This shelf roofs the wheel well on the right of a warehouse robot and carries electrical units. Datum: robot centre, x to the right as seen from the front, y to the rear, mm.
- Joined to walls at x = 215 and x = 408.5; end plates at y = ±608.5.
- Underside at height 215. The drive wheel below rises to 210.
- Corner posts of 5 mm sheet line the outer corners. Their diagonal webs' inner faces lie 55.6 behind the body's corners (420, ±620). An M8 cable plug must pass behind each web, but not a 12.5 ball.
- Units on top, four M4 screws each: (305 ± 45, −175 ± 45), (300 ± 54, 235 ± 70), (300 ± 54, −305 ± 38). Together 1.6 kg; the first needs cooling through its base.
- Two rubber stops hang below on M8 studs at (282.5, −450) and (282.5, −110), one of which takes about 0.25 kN when the robot is lifted.
- A sensor lead rises at (360, ±560) through a bush for a 25 hole.
- Cables are tied down along both long edges.
- 100 a year.

The wheel leaves only 5 mm below, so the shelf has to be flat, with no folded stiffeners underneath. I use 5 mm S235, laser-cut and welded in along its edges. It carries the light units and the rubber stops, and the steel draws heat from the unit that needs it.

The twelve unit screws go into M4 threads cut in the plate. At 0.7 mm pitch, 5 mm gives seven turns, and no nuts are needed over the wheel.

At the outer corners the outline steps in by 6.5 mm to clear the posts' 5 mm legs. A 58 mm chamfer then runs parallel to each web. It leaves a gap of 11 mm, which lets the M8 plug through and stops the 12.5 mm ball.

The stops' studs pass 9 mm holes. Two 25 mm holes take the lead bushes. Rows of 6.5 mm holes at x = 226 and x = 380 take push-in cable ties.

CAD program (build123d, mm):

```python
"""Right shelf. z = 0 is its underside, 215 above the floor."""

import math
from functools import cache
from build123d import *

SIDES = (1, -1)  # right, left
CLEAR = {3: 3.4, 4: 4.5, 5: 5.5, 6: 6.6, 8: 9, 10: 11}  # clearance holes, ISO 273 medium


def four(x, y):
    return [(x, y), (-x, y), (-x, -y), (x, -y)]


def grid(across, rows, pitch, row_pitch=0):
    return [((i - (across - 1) / 2) * pitch, (j - (rows - 1) / 2) * row_pitch) for j in range(rows) for i in range(across)]


def about(centre, points):
    return [(centre[0] + x, centre[1] + y) for x, y in points]


BODY_X, BODY_Y = 420, 620  # half width and half length over the panels
SKIN, THIN, PLATE = 1.5, 5, 10  # sheet thicknesses
FACE_X, FACE_Y = BODY_X - SKIN, BODY_Y - SKIN  # outside of the frame
INNER_X, INNER_Y = FACE_X - PLATE, FACE_Y - PLATE
GAP = 0.5  # between the shelf and each end plate
ROCKER_X, ROCKER_T = 275, 15
PIVOT_YS = (-280, 320)
BUFFER_THREAD = 8
BUFFER_ARM = 170
BUFFERS = about((ROCKER_X + ROCKER_T / 2, PIVOT_YS[0]), [(0, s * BUFFER_ARM) for s in SIDES])
WALL_X = 205  # inner faces of the long walls
BAY_X = WALL_X + PLATE
SHELF_Y = INNER_Y - GAP
SHELF_NOTCH, SHELF_CLIP = (100, 6.5), 58  # round the corner posts; the gap of 11 behind a post passes an M8 plug, but not the 12.5 ball of IP20
RISER_U = -85  # where a scanner's lead rises through the shelf, on the corner's diagonal
RISERS = [(BODY_X + RISER_U / math.sqrt(2), s * (BODY_Y + RISER_U / math.sqrt(2))) for s in SIDES]
SHELF_TIE_D, SHELF_TIES = 6.5, about((226, 0), grid(1, 12, 0, 100)) + about((380, 0), grid(1, 10, 0, 100))  # holes for push-mount ties
SHELF_GROMMET = (25, 6.2, 30, 2)  # the bush round a scanner's lead: hole, bore, flange and its thickness
EAR = 10
DRIVE = ((110, 80, 36), grid(4, 1, 25), [33, 11, -11, -33])
CONVERTER_24 = ((160, 98, 38), [], [-45, -15, 15, 45])
CONVERTER_12 = ((96, 98, 38), [], [-20, 0, 20])
DRIVES_AT = [(s * 305, -175, s * 90) for s in SIDES]
CONVERTER_24_AT, CONVERTER_12_AT = (300, 235, 90), (300, -305, 90)


def span(x0, x1, y0, y1, radius=0, mode=Mode.ADD):
    with Locations(((x0 + x1) / 2, (y0 + y1) / 2)):
        if radius:
            RectangleRounded(abs(x1 - x0), abs(y1 - y0), radius, mode=mode)
        else:
            Rectangle(abs(x1 - x0), abs(y1 - y0), mode=mode)


def holes(points, d):
    with Locations(*points):
        Hole(d / 2)


def near(vertices, *points):
    return [v for v in vertices if any(math.hypot(v.X - x, v.Y - y) < 1e-3 for x, y in points)]


def spot(at, z=0):
    return Pos(at[0], at[1], z) * Rot(0, 0, at[2])


def turned_to(at, points):
    return [tuple((spot(at) * Pos(*p)).position)[:2] for p in points]


def ears(case):
    length, width, _ = case[0]
    return four(length / 2 - EAR, width / 2 + EAR / 2)


def ears_of(*units):
    return [p for at, case in units for p in turned_to(at, ears(case))]


RIGHT_UNITS = ears_of((DRIVES_AT[0], DRIVE), (CONVERTER_24_AT, CONVERTER_24), (CONVERTER_12_AT, CONVERTER_12))
RIGHT_SHELF_TAPS = {4: RIGHT_UNITS}


def tapped(taps):
    for thread, points in taps.items():
        holes(points, thread)


def shelf(side, taps):
    along, deep = SHELF_NOTCH
    with BuildPart() as plate:
        with BuildSketch() as outline:
            span(side * BAY_X, side * (BODY_X - along), -SHELF_Y, SHELF_Y)
            span(side * BAY_X, side * INNER_X, along - BODY_Y, BODY_Y - along)
            span(side * BAY_X, side * (INNER_X - deep), deep - INNER_Y, INNER_Y - deep)
            chamfer(near(outline.vertices(), *four(INNER_X - deep, INNER_Y - deep)), SHELF_CLIP)
        extrude(amount=THIN)
        holes([(side * x, y) for x, y in RISERS], SHELF_GROMMET[0])
        holes([(side * x, y) for x, y in BUFFERS], CLEAR[BUFFER_THREAD])
        holes([(side * x, y) for x, y in SHELF_TIES], SHELF_TIE_D)
        tapped(taps)
    return plate.part


@cache
def make_right_shelf():
    return shelf(1, RIGHT_SHELF_TAPS)


result = make_right_shelf()
```
